Small infrared rangers look out through the rounded corners of a robot's sheet cover. We need the piece that holds one there, 80 a year.

The cover is 1.5 mm thick with an outside radius of 80 mm about an upright axis; its window is 30 mm wide and 12 high. Measure inward from the cover's outside at the window's middle. The ranger's body is 29.4 × 11.4 mm. Its two ears, 1.5 mm thick, have 2.6 mm holes 37 mm apart, level with the window's middle, and their front faces must lie at 10 mm. The lenses are then 2 mm in.

The ranger weighs 4 g. No screw may show from outside, and a faulty ranger must be replaceable from behind. Indoor use, with light knocks on the cover.

A flat sensor has to sit on a round wall. Printing in PA12 gives the curved back without a tool, which suits 80 a year.

The piece is a frame of 45 × 20 mm round a 30 × 12 opening. Its back has a radius of 78.4 mm: the cover's inside is 78.5, and 0.1 mm is left for epoxy. Bonding keeps the outside free of screws. The front is flat at 10 mm, where the ears land. Because of the curve, the frame is thinnest at its ends, about 5 mm.

The ranger is held by two 2.2 × 6.5 tapping screws in 1.75 mm holes. They bite 5 mm, and the tips stop about 1 mm short of the cover. A ranger can be changed while the frame stays bonded.

The model, in CadQuery:

```python
"""Corner ranger holder."""

import cadquery as cq

CORNER_R = 80
COVER_T = 1.5
IR_WINDOW = (30, 12)
IR_SEAT, IR_EARS = 10, 37
GLUE = 0.1  # bond line
SIDES = (-1, 1)  # one ear at each end, along x

corner = (
    cq.Workplane("XZ")
    .center(0, CORNER_R)
    .circle(CORNER_R - COVER_T - GLUE)
    .extrude(25, both=True)
)

holder = (
    cq.Workplane("XY", origin=(0, 0, COVER_T + GLUE))
    .rect(IR_EARS + 8, IR_WINDOW[1] + 8)
    .extrude(IR_SEAT - COVER_T - GLUE)
    .edges("|Z")
    .fillet(3)
    .faces(">Z")
    .workplane()
    .rect(*IR_WINDOW)
    .cutThruAll()
    .intersect(corner)
    .faces(">Z")
    .workplane(origin=(0, 0, IR_SEAT))
    .pushPoints([(s * IR_EARS / 2, 0) for s in SIDES])
    .hole(1.75)
)

result = holder
```
